This part opens and shuts a paste valve. A piston lifts it 0.5 mm, and a spring pushes it back with 29 N.

Heights above the seat's rim, on one axis:
- Seat: the sharp rim of a 2 mm hole in stainless steel, at 0.
- Guide: 2.6 mm bore, from 4.9 to 10.9.
- Rubber ring for a 2.5 mm shaft, at about 39, with paste at 6 bar below it.
- Piston: brass stem with a reamed 2.50 mm hole, from 50.9 to 55.9, entered from below. The joint must hold without thread or glue.
- The dispensing tip beyond has a bore of 0.8 mm; the open valve must not throttle it.
- Pigmented paste, solvent cleaning, millions of strokes. 3,600 a year.

It rubs in a guide and a rubber ring and strikes a steel rim, so it must be hard, smooth and rustproof. That points to 420 stainless: turned to shape, hardened to 52 HRC, then ground on shank and cone.

One diameter serves the whole length. At 2.52 mm the shank presses into the piston's 2.50 hole over 5 mm, runs free in the guide and suits the ring. A small chamfer leads the top end in.

The point is a 90° cone from 2.52 down to 1 mm. It meets the 2 mm rim about two thirds of the way up, so it centres itself and shuts on a line: 29 N, less the rings' friction, over 6.3 mm of rim. At 0.5 mm lift the gap is about 0.35 wide and passes 1.9 mm², nearly four times the tip's 0.5. The blunt 1 mm end has no fragile point. Overall length is 56.4.

The model, in CadQuery:

```python
"""Valve needle, shut and point down; the seat's rim, the brief's 0, lies at z = -56.9."""

import math
import cadquery as cq

NEEDLE_D = 2.5
NEEDLE_TOP = -1
WELL_D = 5
WELL_Z = -56
ORIFICE = 2
POINT = math.tan(math.radians(31))  # depth of a drill's point, per mm of radius
SEAT_Z = WELL_Z - (WELL_D - ORIFICE) / 2 * POINT
NEEDLE_PRESS = 0.02


def turned(profile):
    """Revolves (diameter, z) corners about z."""
    points = [(d / 2, z) for d, z in profile]
    return cq.Workplane("XZ").polyline(points).close().revolve(360, (0, 0), (0, 1))


def needle_profile():
    d = NEEDLE_D + NEEDLE_PRESS
    return [(1, SEAT_Z - (ORIFICE - 1) / 2), (d, SEAT_Z + (d - ORIFICE) / 2), (d, NEEDLE_TOP - 0.3), (d - 0.6, NEEDLE_TOP)]


profile = needle_profile()
needle = turned([(0, profile[0][1]), *profile, (0, NEEDLE_TOP)])

result = needle
```
